In the rear wall of a large 3D printer a level rail crosses two uprights, and each crossing needs a piece that holds its three members in line. Take the middle of the crossing as datum. The rail is 80 mm high; an upright 80 mm wide ends on its top at +40 and another on its underside at -40, and all three have flush inner faces. Each member has two slots for M5 nuts, 20 mm either side of its own middle: level ones in the rail, upright ones in the uprights. Weight passes down through the touching faces, but an electrical cabinet bends the joint with up to 5 N m out of the wall's plane. The cabinet begins 4 mm beside the upright, so nothing may stand past the upright's edge. The air is dry and warm. We need 80 a year.

A flat plate across the inner faces does the whole job, since the members already bear on each other. I make it 156 x 76 mm, which leaves 2 mm to each edge of the upright and so stays clear of the cabinet.

Six 5.5 mm holes follow the slots: two on the rail at ±20 mm in height, and a pair on each upright at ±60 mm. Two screws in every member stop it from turning about a single one.

The plate is 3 mm DC01. At the seam 5 N m gives 5,000 / (76 x 3² / 6) = 44 MPa, which mild steel bears easily. Laser cutting needs no tool at this number. The corners have a radius of 8 mm, and the plate is tumbled to take off the burrs before it is powder coated against rust. It is symmetrical, so it can't be fitted the wrong way round.

The part in CadQuery (millimetres):

```python
"""Cross plate."""

import cadquery as cq

CROSS_HOLES = [(-20, -60), (20, -60), (0, -20), (0, 20), (-20, 60), (20, 60)]
BRACKET_T = 3
CLEAR = {3: 3.4, 4: 4.5, 5: 5.5, 6: 6.6, 8: 9}

t = BRACKET_T
screws = CROSS_HOLES
d = CLEAR[5]
r = 8

result = (
    cq.Workplane("XY")
    .box(76, 156, t, centered=(True, True, False))
    .edges("|Z")
    .fillet(r)
    .faces(">Z")
    .workplane(origin=(0, 0, t))
    .pushPoints(screws)
    .hole(d)
)
```
